- Fixed housing of a pneumatic slide: 10 mm stroke, 10 bar, 3,000 a year.
- Datum: x from the middle, y rearward from the carriage's front, z up from the machine.
- Two 16 mm pistons at x ±14, z 11, y 45–62, moving 10 forward.
- Rod guides: 18 mm seats, shoulder y 25, circlip y 13.5. Rear plugs: M17 x 1, flange seat y 78.8.
- Guide rail: 11.4 wide, seat z 21.5, M3 screws at y 31, 51, 69.
- Machine screws: M5 from above or M6 from below, y 21, 41, 61; 9 mm sleeves. Or M4 in the rear face, at x ±24, z 19 and x 0, z 6.
- Stops, 1,250 N, z 31: M10 x 1 screw at x 24.5, tip y 50.7; 10 mm cup at x -24.5, seat facing rearward, y 26.
- Carriage: underside z 23.5, tongue 31 wide down to z 22.5; front plate down to z 2, its back at y 10, or 11.7 with the stop's buffer squeezed. Free for stops: x < -17.7, y 14–38, corners rounded 2.5, to z 38; x > 15.5, y > 50, to z 40.
- M5 air at rear and right; two 4 mm switches left.

Switch slots and an air duct run lengthwise, so the body is an aluminium 6063-T6 extrusion, 66 mm wide and 68 mm long, then milled, bored from the solid, honed and anodised. The 3 mm duct would be a drilling 17 diameters deep; the die gives it free, but open at the front, where a pressed-in 4 mm ball closes it.

The section carries two tall ribs. Milling leaves only a lug, 16 x 12 mm, for the stop screw and a post, 14.7 x 11 mm, for the cup. At 1,250 N, 8 mm above its foot, the post bends with 34 MPa.

Pistons go in from the front, so the diameters step down from 18 to 17 to 16 mm, with 30° leads at the mouth and at the 16 mm bore. The 17 mm relief keeps the seal off the edges of the cross drilling. Under the 18 mm seats 1.8 mm of wall remains: 1 MPa x 9 / 1.8 = 5 MPa.

A groove 0.5 mm deep locates the rail. Cross drillings from the right join each pair of chambers and double as spare ports.

The model, in CadQuery:

```python
"""Body."""

import math
import cadquery as cq

WIDTH = 66
BORE_D = 16
BORE_X = 14
BORE_Z = 11
STOP_X = 24.5
STOP_Z = 31
LEAD = 0.3  # chamfer at the mouth of a hole
FACE_LEAD = 0.2  # the same at the side ports
SEAL_LEAD = 30  # degrees, the lead-in that a seal passes
PITCH = {2: 0.4, 2.5: 0.45, 3: 0.5, 4: 0.7, 5: 0.8, 6: 1}  # ISO 261 coarse threads
CORE_PAST = 2  # pitches of core hole past a blind thread
REAM_STOCK = 0.2  # a reamed hole is drilled so much smaller
REAM_PAST = 0.7  # and, if blind, so much deeper
BODY_FRONT = 12
BODY_REAR = 80
BODY_H = 23
TROUGH_W = 32.6  # the carriage's tongue runs in it
TROUGH_Z = 22
SEAT_Z = 21.5  # seat of the centre rail
LUG_X = 17
LUG_FRONT = 51.5
LUG_REAR = 63.5
LUG_H = 39
LUG_BEVEL = 0.8
LUG_EDGE = 0.5
POST_X = -18.3
POST_FRONT = 15  # when the stop screw meets its cup, the free space starts at y 13.7 and its rounded corner clears the post by 0.25
POST_REAR = 26
POST_H = 37.5
FLANK_DEPTH = 2.5  # the left side is set back round the sensor slots
FLANK_Z = (1, 20.5)
SLOT_X = -26.6  # C-slots for 4 mm round proximity switches
SLOT_Z = (7.5, 14.5)
SLOT_D = 4.4
SLOT_MOUTH = 3.4
BELLY_R = 10.8  # the underside follows each bore between two relief grooves
BELLY_APEX = 6.5
BELLY_FOOT = 8
GLAND_D = 18  # seat of the rod guide and of the rear plug's O-ring
GUIDE_SEAT_Y = 25
PORT_RELIEF_D = 17  # the piston seal goes in past the cross drilling without touching its edges
PORT_RELIEF_Y = 30
PORT_RELIEF_LEAD = 0.45
CLIP_Y = 13.5  # groove for a DIN 472 18 x 1 circlip
CLIP_GROOVE_D = 19
CLIP_GROOVE_W = 1.1
PLUG_RECESS_D = 19.5
PLUG_RECESS_DEPTH = 1.2
PLUG_THREAD = 17
PLUG_THREAD_Y = (63, 70.5)
MOUNT_Y = (21, 41, 61)  # M5 screws from above, or M6 from below
MOUNT_D = 5.2
MOUNT_THREAD = 6
MOUNT_THREAD_DEPTH = 12
MOUNT_SPIGOT_D = 9  # H7, for 9 mm centring sleeves
MOUNT_SPIGOT_DEPTH = 2.1
PORT = 5  # M5 air ports
PORT_DEPTH = 5  # of the two rear ports
DUCT_X = 26.5  # long duct to the front chambers
DUCT_Z = 5
DUCT_D = 3
DUCT_BALL_SEAT_D = 3.97
DUCT_BALL_SEAT_DEPTH = 5
MID_PORT_Z = 13.5  # port of the rear chambers
MID_PORT_CORE_DEPTH = 7
SIDE_PORTS = ((27.5, 7), (73, BORE_Z))  # y, z: front and rear chambers
PORT_FACE_D = 12  # over ISO 16030's 9 for M5, so that a fitting's hexagon of 10 across flats turns in it
PORT_FACE_DEPTH = 1.5
PORT_FACE_X = WIDTH / 2 - PORT_FACE_DEPTH
SIDE_PORT_DEPTH = 5.3
CROSS_D = 3.5  # cross drillings from the side ports into both bores
CROSS_END_X = -8.8
REAR_THREAD = 4  # for mounting by the rear face
REAR_THREAD_DEPTH = 6
REAR_THREADS = ((-24, 19), (24, 19), (0, 6))
BALL_X = 6.5
RAIL_GAP = 1.6
CENTRE_RAIL_W = 2 * BALL_X - RAIL_GAP
CENTRE_SCREW = 3
CENTRE_SCREW_Y = (31, 51, 69)
CENTRE_THREAD_DEPTH = 6
SEAT_W = CENTRE_RAIL_W + 0.05
PLUG_Y = BODY_REAR - PLUG_RECESS_DEPTH
STOP_THREAD = 10
CUP_SEAT_D = 10


def across(y):
    """The plane across the slide at y, seen from the front."""
    return cq.Workplane("XZ", origin=(0, y, 0))


def core_d(thread):
    return round(thread - PITCH[thread], 2)


def core_depth(thread, depth):
    return round(depth + CORE_PAST * PITCH[thread], 1)


def hole(body, face, points, d, depth, lead=LEAD):
    """A hole with a chamfered mouth, at each of the points on the face."""
    return body.copyWorkplane(face).pushPoints(points).cskHole(d, d + 2 * lead, 90, depth)


def blind_thread(body, face, points, thread, depth, lead=LEAD):
    return (
        hole(body, face, points, thread, depth, lead)
        .pushPoints(points)
        .hole(core_d(thread), core_depth(thread, depth))
    )


def blind_reamed(body, face, points, d, depth):
    return hole(body, face, points, d, depth).pushPoints(points).hole(round(d - REAM_STOCK, 1), depth + REAM_PAST)


half = WIDTH / 2
length = BODY_REAR - BODY_FRONT

# the body's extrusion
body = (
    across(BODY_REAR)
    .polyline([
        (-half, 0), (half, 0), (half, BODY_H), (TROUGH_W / 2, BODY_H), (TROUGH_W / 2, TROUGH_Z),
        (SEAT_W / 2, TROUGH_Z), (SEAT_W / 2, SEAT_Z), (-SEAT_W / 2, SEAT_Z), (-SEAT_W / 2, TROUGH_Z),
        (-TROUGH_W / 2, TROUGH_Z), (-TROUGH_W / 2, BODY_H), (-half, BODY_H), (-half, FLANK_Z[1]),
        (FLANK_DEPTH - half, FLANK_Z[1] - FLANK_DEPTH), (FLANK_DEPTH - half, FLANK_Z[0] + FLANK_DEPTH), (-half, FLANK_Z[0]),
    ])
    .close()
    .extrude(length)
)
apex_z = BORE_Z - math.sqrt(BELLY_R**2 - BELLY_APEX**2)
for x in (-BORE_X, BORE_X):
    belly = (
        across(BODY_REAR)
        .moveTo(x - BELLY_APEX, apex_z)
        .threePointArc((x, BORE_Z - BELLY_R), (x + BELLY_APEX, apex_z))
        .lineTo(x + BELLY_FOOT, 0)
        .lineTo(x + BELLY_FOOT, -1)
        .lineTo(x - BELLY_FOOT, -1)
        .lineTo(x - BELLY_FOOT, 0)
        .close()
        .extrude(length)
    )
    body = body.cut(belly)
slots = across(BODY_REAR).pushPoints([(SLOT_X, z) for z in SLOT_Z]).circle(SLOT_D / 2).extrude(length)
mouths = (
    across(BODY_REAR)
    .pushPoints([((SLOT_X - half) / 2, z) for z in SLOT_Z])
    .rect(half + SLOT_X, SLOT_MOUTH)
    .extrude(length)
)
duct = across(BODY_REAR).moveTo(DUCT_X, DUCT_Z).circle(DUCT_D / 2).extrude(length)
body = body.cut(slots).cut(mouths).cut(duct)

# lug and post
lug = (
    cq.Workplane("XY", origin=(LUG_X, LUG_FRONT, BODY_H))
    .box(half - LUG_X, LUG_REAR - LUG_FRONT, LUG_H - BODY_H, centered=False)
    .faces(">Z").edges("|Y").chamfer(LUG_BEVEL)
    .faces(">Z").edges("|X").chamfer(LUG_EDGE)
)
post = (
    cq.Workplane("XY", origin=(-half, POST_FRONT, BODY_H))
    .box(half + POST_X, POST_REAR - POST_FRONT, POST_H - BODY_H, centered=False)
)
body = body.union(lug).union(post)

# the bores, as radius and y
slope = math.tan(math.radians(SEAL_LEAD))
bore = (
    cq.Workplane("XY", origin=(0, 0, BORE_Z))
    .polyline([
        (0, BODY_FRONT),
        (GLAND_D / 2 + LEAD, BODY_FRONT),
        (GLAND_D / 2, BODY_FRONT + LEAD / slope),
        (GLAND_D / 2, CLIP_Y),
        (CLIP_GROOVE_D / 2, CLIP_Y),
        (CLIP_GROOVE_D / 2, CLIP_Y + CLIP_GROOVE_W),
        (GLAND_D / 2, CLIP_Y + CLIP_GROOVE_W),
        (GLAND_D / 2, GUIDE_SEAT_Y),
        (PORT_RELIEF_D / 2, GUIDE_SEAT_Y),
        (PORT_RELIEF_D / 2, PORT_RELIEF_Y),
        (BORE_D / 2 + PORT_RELIEF_LEAD, PORT_RELIEF_Y),
        (BORE_D / 2, PORT_RELIEF_Y + PORT_RELIEF_LEAD / slope),
        (BORE_D / 2, PLUG_THREAD_Y[0]),
        (PLUG_THREAD / 2, PLUG_THREAD_Y[0]),
        (PLUG_THREAD / 2, PLUG_THREAD_Y[1]),
        (GLAND_D / 2, PLUG_THREAD_Y[1]),
        (GLAND_D / 2, PLUG_Y - LEAD / slope),
        (GLAND_D / 2 + LEAD, PLUG_Y),
        (PLUG_RECESS_D / 2, PLUG_Y),
        (PLUG_RECESS_D / 2, BODY_REAR),
        (0, BODY_REAR),
    ])
    .close()
    .revolve(360, (0, 0), (0, 1))
)
for x in (-BORE_X, BORE_X):
    body = body.cut(bore.translate((x, 0, 0)))

# air ports
rear = cq.Workplane("ZX", origin=(0, BODY_REAR, 0))  # its points are z, x
rear_ports = [(DUCT_Z, DUCT_X), (MID_PORT_Z, 0)]
body = hole(body, rear, rear_ports, PORT, PORT_DEPTH).pushPoints(rear_ports).hole(core_d(PORT), MID_PORT_CORE_DEPTH)
body = (
    body.copyWorkplane(cq.Workplane("YZ", origin=(half, 0, 0)))
    .pushPoints(SIDE_PORTS)
    .hole(PORT_FACE_D, PORT_FACE_DEPTH)
    .pushPoints(SIDE_PORTS)
    .hole(CROSS_D, half - CROSS_END_X)
)
port_face = cq.Workplane("YZ", origin=(PORT_FACE_X, 0, 0))
body = blind_thread(body, port_face, SIDE_PORTS, PORT, SIDE_PORT_DEPTH, FACE_LEAD)
body = blind_reamed(body, across(BODY_FRONT), [(DUCT_X, DUCT_Z)], DUCT_BALL_SEAT_D, DUCT_BALL_SEAT_DEPTH)

# mounting holes and threads
base = cq.Workplane("YX")  # seen from below, its points are y, x
mounts = [(y, 0) for y in MOUNT_Y]
body = (
    hole(body, base, mounts, MOUNT_SPIGOT_D, MOUNT_SPIGOT_DEPTH)
    .pushPoints(mounts)
    .hole(MOUNT_THREAD, MOUNT_THREAD_DEPTH)
    .pushPoints(mounts)
    .hole(MOUNT_D, SEAT_Z)
)
body = blind_thread(body, rear, [(z, x) for x, z in REAR_THREADS], REAR_THREAD, REAR_THREAD_DEPTH)
seat = cq.Workplane("XY", origin=(0, 0, SEAT_Z))
body = blind_thread(body, seat, [(0, y) for y in CENTRE_SCREW_Y], CENTRE_SCREW, CENTRE_THREAD_DEPTH)

# stop screw and its cup
lug_rear = cq.Workplane("ZX", origin=(0, LUG_REAR, 0))
body = hole(body, lug_rear, [(STOP_Z, STOP_X)], STOP_THREAD, LUG_REAR - LUG_FRONT)
body = (
    body.copyWorkplane(across(POST_FRONT))
    .pushPoints([(-STOP_X, STOP_Z)])
    .hole(CUP_SEAT_D, POST_REAR - POST_FRONT)
)

result = body
```
